- Carries all supply connections of a two-armed robot, inside its hollow column.
- Datum: the steel foot it stands on, at the panel's centre line; x across, y up. M6 threads in the foot at x = −60, 0 and 60, 32 mm behind the panel's back face.
- Plugs are reached through a window 120 mm wide, from y = 90 to 340.
- To carry: two power sockets (cut-out 42 × 42, screws 54 apart), four signal sockets (42 × 20, screws 54 apart), two user sockets (16 × 16, screws 26 apart), all on M3 screws; six M14 air unions with 21 mm hexagons; an M5 earth stud; and a battery board of 84 × 44 mm on four standoffs, 74 × 34 mm apart.
- The outgoing harness, 24 mm thick, is tied at y = 440.
- Pushing in a power plug takes 150 N.
- Room: 200 mm wide, 500 mm high. Dry, indoors. 200 a year.

The plug force decides the thickness. The panel stands free above its bend, and its weakest line is the row of six 14.5 mm air holes at y = 66, where 73 mm of width is left. A power plug at y = 225 gives 150 × 159 / (73 × 5² / 6) = 78 MPa in 5 mm steel. In 3 mm it would be about 218 MPa, close to the yield of S235.

One laser-cut blank with one bend makes both panel and foot: 160 mm wide and 350 mm high, with a 5 mm inside radius. The 5 mm sheet also takes the M3 socket threads directly, so the sockets need no nuts behind it.

The sockets stand in two columns at x = ±34, which keeps every socket cut-out within the window's width. A tongue 20 mm wide rises to 460 mm for the harness tie. Zinc plating keeps the earth contact clean.

The model, in CadQuery:

```python
"""Connector panel."""

import cadquery as cq

CLEARANCE = {2.5: 2.7, 3: 3.4, 4: 4.5, 5: 5.5, 6: 6.6, 10: 11}
FOOT = 25


def drill(body, points, d, depth, on):
    """Holes that go down from points on a plane."""
    return body.cut(cq.Workplane(on).pushPoints(points).circle(d / 2).extrude(-depth))


PANEL_FEET = [(-60, 22), (0, 22), (60, 22)]
PANEL = cq.Plane((0, -10, FOOT), (1, 0, 0), (0, -1, 0))
PANEL_SHEET = 5  # a plug's 150 N bend it by 80 MPa
EARTH_AT = (70, 136)
EARTH_STUD = 5
PANEL_FRONT = cq.Plane((0, 0, PANEL_SHEET), (1, 0, 0), (0, 0, 1))
PANEL_WIDTH = 160
PANEL_HEIGHT = 350
PANEL_LEG = 45
PANEL_TONGUE = (20, 110)
SOCKETS = {
    "Power socket": dict(hole=(42, 42), span=54, at=[(34, 225), (-34, 225)]),
    "Signal socket": dict(hole=(42, 20), span=54, at=[(34, 160), (-34, 160), (34, 112), (-34, 112)]),
    "User socket": dict(hole=(16, 16), span=26, at=[(34, 275), (-34, 275)]),
}
AIR_INLETS, AIR_THREAD = [(25 * (2.5 - k), 66) for k in range(6)], 14
BATTERY_BOARD = (84, 44)
BATTERY_AT = (0, 324)
BATTERY_HOLES = [(side * (BATTERY_BOARD[0] / 2 - 5), row * (BATTERY_BOARD[1] / 2 - 5)) for side in (1, -1) for row in (1, -1)]
STANDOFFS = [(BATTERY_AT[0] + x, BATTERY_AT[1] + y) for x, y in BATTERY_HOLES]
SOCKET_SCREWS = [(x + side * s["span"] / 2, y) for s in SOCKETS.values() for x, y in s["at"] for side in (1, -1)]
PANEL_THREADS = [(SOCKET_SCREWS, 3, PANEL_SHEET, PANEL_FRONT)]

panel = (
    cq.Workplane("YZ")
    .moveTo(0, -PANEL_LEG)
    .lineTo(PANEL_SHEET, -PANEL_LEG)
    .lineTo(PANEL_SHEET, -PANEL_SHEET)
    .tangentArcPoint((2 * PANEL_SHEET, 0), relative=False)
    .lineTo(PANEL_HEIGHT, 0)
    .lineTo(PANEL_HEIGHT, PANEL_SHEET)
    .lineTo(2 * PANEL_SHEET, PANEL_SHEET)
    .tangentArcPoint((0, -PANEL_SHEET), relative=False)
    .close()
    .extrude(PANEL_WIDTH / 2, both=True)
)
panel = panel.union(
    cq.Workplane("XY", origin=(0, PANEL_HEIGHT, 0)).box(*PANEL_TONGUE, PANEL_SHEET, centered=(True, False, False))
)
for socket in SOCKETS.values():
    opening = cq.Sketch().rect(*socket["hole"]).vertices().fillet(4)
    panel = panel.cut(cq.Workplane("XY").pushPoints(socket["at"]).placeSketch(opening).extrude(PANEL_SHEET))
panel = drill(panel, *PANEL_THREADS[0])
panel = drill(panel, AIR_INLETS, AIR_THREAD + 0.5, PANEL_SHEET, PANEL_FRONT)
panel = drill(panel, [EARTH_AT], EARTH_STUD, PANEL_SHEET, PANEL_FRONT)
panel = drill(panel, STANDOFFS, 4.2, PANEL_SHEET, PANEL_FRONT)
panel = drill(
    panel,
    [(x, y - PANEL.origin.y) for x, y in PANEL_FEET],
    CLEARANCE[6],
    PANEL_SHEET,
    cq.Plane((0, PANEL_SHEET, 0), (1, 0, 0), (0, 1, 0)),
)

result = panel
```
